Each of a toy footballer's two hard ABS legs wears a rigid white football sock with a thick turned-over top, and this is its right half, needed 40,000 times a year. From the middle of the sock's top, measured down the shin, the calf is an oval of about 44 x 46 mm at the top and narrows to about 37 x 38 mm near the ankle; a blue strip 17 mm wide is wrapped round the sock from 5 to 22 mm down and needs a round seat of 55 mm diameter. The lower end disappears into a boot that is about 48 mm wide inside and whose top edge lies 62 to 76 mm down, and the other half meets this one on the plane through the shin's middle that faces sideways.

A sock in one piece would be about 52 mm wide inside its cuff but narrower at both ends, and would trap its mould core. Two halves open sideways and close round the leg.

I mould them in white ABS, which needs no paint and glues to the ABS leg. The wall is 1.5 mm thick, since the sock carries no load.

The cuff is 55 mm across, as the strip asks, and stays so from 3 to 23 mm down. It stands 3 to 5 mm off the calf inside. A 2 mm lip at the top closes this gap and follows the calf with 0.1 mm for glue, so the sock looks thick without being solid.

Below the cuff the shell narrows to about 44 mm, which slips into the boot. It is 86 mm long, so its cut edge is hidden there.

CAD program (build123d, mm):

```python
"""Sock right half."""

import functools
import math
from bisect import bisect
from collections import namedtuple
from itertools import accumulate
from build123d import *

LEG_X = 33                      # each leg's middle plane, and its seam
WALL = 2                        # height of the sock's top lip
DRAFT = 1.5
GLUE = 0.1
SEAM = 0.02                     # each half ends so far short of its seam plane
Form = namedtuple("Form", "rows pull mid step count relief", defaults=(7, 12, None))
SHIN = ((-210, 14, 52, -39.5, -0.5, 2.2), (-182, 14.5, 51.5, -39, -1, 2.2), (-160, 13, 53, -35, 5, 2.2), (-135, 11, 55, -29, 15, 2.1),
        (-108, 11, 55, -24, 22, 2.1), (-92, 9.5, 55.5, -22, 26, 2.1), (-72, 7, 55.5, -24, 28, 2))
STANDING_LEG = Form(SHIN + ((-48, 1.5, 56.5, -28, 31.5, 2.1), (-28, 0, 59, -29, 31.5, 2.3), (0, 1, 61.5, -29, 31.5, 2.4), (20, 4, 62.5, -28, 31, 2.6),
                            (32, 8, 60, -26, 31, 2.7), (38, 15, 53, -20, 27, 2.6), (41, 26, 40, -5, 14, 2.4)), "x", LEG_X, 6)
RIB_DRAFT = 0.7
SOCK_AT, SHIN_LEAN = (-1, -106), 13
CUFF_R, SOCK_LENGTH, SOCK_WALL = 27.5, 86, 1.5
SOCK = Form(((-90, -22, 22, -21, 25, 2.1), (-80, -22, 22, -23, 25, 2.1), (-62, -24, 24, -25, 25, 2.1), (-42, -26.5, 26.5, -26.5, 26.5, 2), (-28, -26.5, 26.5, -26.5, 26.5, 2),
             (-23, -CUFF_R, CUFF_R, -CUFF_R, CUFF_R, 2), (-3, -CUFF_R, CUFF_R, -CUFF_R, CUFF_R, 2), (0.5, -25.5, 25.5, -25.5, 25.5, 2)), "x", 0, 2)


def even(rows, step):
    """Rows at even steps, on curves that pass through the given ones and never overshoot them."""
    steps = [math.hypot(b[0] - a[0], max(abs(v - u) for u, v in zip(a[1:5], b[1:5]))) for a, b in zip(rows, rows[1:])]
    rates = [[(v - u) / h for u, v in zip(a, b)] for a, b, h in zip(rows, rows[1:], steps)]
    slopes = [rates[0], *([2 * p * q / (p + q) if p * q > 0 else 0 for p, q in zip(a, b)] for a, b in zip(rates, rates[1:])), rates[-1]]
    out, count = [], round(sum(steps) / step)
    for i in range(count + 1):
        s, k = i * sum(steps) / count, 0
        while k < len(steps) - 1 and s > steps[k]:
            s, k = s - steps[k], k + 1
        t, h = s / steps[k], steps[k]
        out.append(tuple((1 + 2 * t) * (1 - t) ** 2 * a + t * (1 - t) ** 2 * h * p + t * t * (3 - 2 * t) * b + t * t * (t - 1) * h * q
                         for a, b, p, q in zip(rows[k], rows[k + 1], slopes[k], slopes[k + 1])))
    return out


def ring(form, row):
    """Points round one section, evenly spaced on each side of the parting; both sides lean in from it by the draft."""
    z, x0, x1, y0, y1, fullness = row
    a0, a1, b0, b1 = (x0, x1, y0, y1) if form.pull == "y" else (y0, y1, x0, x1)
    points = []
    for side, high in ((1, b1 - form.mid), (-1, b0 - form.mid)):
        lean = math.tan(math.radians(DRAFT)) * abs(high)
        turns = [(1 - math.cos(k * math.pi / 200)) * math.pi / 2 for k in range(201)]
        rises = [abs(math.sin(t)) ** (2 / fullness) if 0 < k < 200 else 0 for k, t in enumerate(turns)]
        fine = [((a0 + a1) / 2 + side * ((a1 - a0) / 2 - lean * r) * math.copysign(abs(math.cos(t)) ** (2 / fullness), math.cos(t)), high * r) for t, r in zip(turns, rises)]
        run = [0, *accumulate(math.dist(p, q) for p, q in zip(fine, fine[1:]))]
        for k in range(form.count):
            i = bisect(run, s := run[-1] * k / form.count) - 1
            a, b = (p + (q - p) * (s - run[i]) / (run[i + 1] - run[i]) for p, q in zip(fine[i], fine[i + 1]))
            across, along = form.relief(a, z, side, b / high) if form.relief else (0, 0)
            a, b = a + across, b + along + form.mid
            points.append(Vector(a, b, z) if form.pull == "y" else Vector(b, a, z))
    return points


def section(form, points):
    """The closed outline through a ring of points: one curve on each side of the parting."""
    across, pull = (Vector(1, 0, 0), Vector(0, 1, 0))[::1 if form.pull == "y" else -1]
    edges = []
    for side, half in ((1, points[:form.count + 1]), (-1, points[form.count:] + points[:1])):
        ways = [(pull * way - across * math.tan(math.radians(DRAFT))) * side * (q - p).length for way, p, q in ((1, *half[:2]), (-1, *half[-2:]))]
        edges.append(Edge.make_spline(half, ways, parameters=list(range(len(half))), scale=False))
    return Wire(edges)


@functools.cache
def rings(form):
    return [ring(form, row) for row in even(form.rows, form.step)]


@functools.cache
def drawn_in(form, inset):
    """The form's rings, moved so far into it. A wall that is thicker than the rings' step bridges fine relief, as a rolling ball would."""
    outer, inner, reach = rings(form), [], 3 if inset > form.step else 1
    for i, points in enumerate(outer):
        near, moved = outer[max(i - reach, 0):i + reach + 1], []
        for j, p in enumerate(points):
            columns = [(j + k) % len(points) for k in range(-reach, reach + 1)]
            way = (near[-1][j] - near[0][j]).cross(points[columns[-1]] - points[columns[0]]).normalized() * (1 if form.pull == "y" else -1)
            gaps = [(gap.dot(way), gap.length) for gap in (row[k] - p for row in near[1:-1] for k in columns[1:-1])] if reach > 1 else []
            moved.append(p + way * max((along + math.sqrt(room) for along, far in gaps if (room := inset ** 2 - far ** 2 + along ** 2) > 0), default=inset))
        inner.append(moved)
    return inner


@functools.cache
def skin(form, inset=0.0, shut=False):
    """The solid of a form, or the room so far inside it. A shut room keeps that distance from both ends too."""
    rows = list(drawn_in(form, inset))
    levels = [sum(p.Z for p in rows[i]) / len(rows[i]) for i in (0, -1)]
    if shut:
        levels = [form.rows[0][0] + inset, form.rows[-1][0] - inset]
        heights = [sum(p.Z for p in points) / len(points) for points in rows]
        ends = [(k := min(max(bisect(heights, z), 1), len(rows) - 1), (z - heights[k - 1]) / (heights[k] - heights[k - 1])) for z in levels]
        first, last = ([p + (q - p) * t for p, q in zip(rows[k - 1], rows[k])] for k, t in ends)
        rows = [first, *rows[ends[0][0] + (ends[0][1] > 0.5):ends[1][0] - (ends[1][1] < 0.5)], last]
    for i in (0, -1):
        rows[i] = [Vector(p.X, p.Y, levels[i]) for p in rows[i]]
    return Solid.make_loft([section(form, points) for points in rows])


def block(x=(-300, 300), y=(-300, 300), z=(-300, 600)):
    return Solid.make_box(x[1] - x[0], y[1] - y[0], z[1] - z[0], Plane((x[0], y[0], z[0])))


def beside(mid, side):
    """From a seam plane outward, on that side."""
    return sorted((mid + side * SEAM, mid + side * 100))


SHIN_PLACE = Pos(LEG_X, *SOCK_AT) * Rot(-SHIN_LEAN, 0, 0)


def sock_half():
    """A thin shell whose top lip closes on the calf."""
    below = lambda z: block(z=(-300, z)).moved(Rot(0, RIB_DRAFT, 0))
    with BuildPart() as half:
        add(skin(SOCK) & below(0))
        add(skin(SOCK, SOCK_WALL) & below(-WALL), mode=Mode.SUBTRACT)
        add(skin(STANDING_LEG, -GLUE).moved(SHIN_PLACE.inverse()), mode=Mode.SUBTRACT)
        add(block(x=beside(0, 1), z=(-SOCK_LENGTH, 10)), mode=Mode.INTERSECT)
    return half.part


with BuildPart() as half:
    add(sock_half())

result = half.part
```
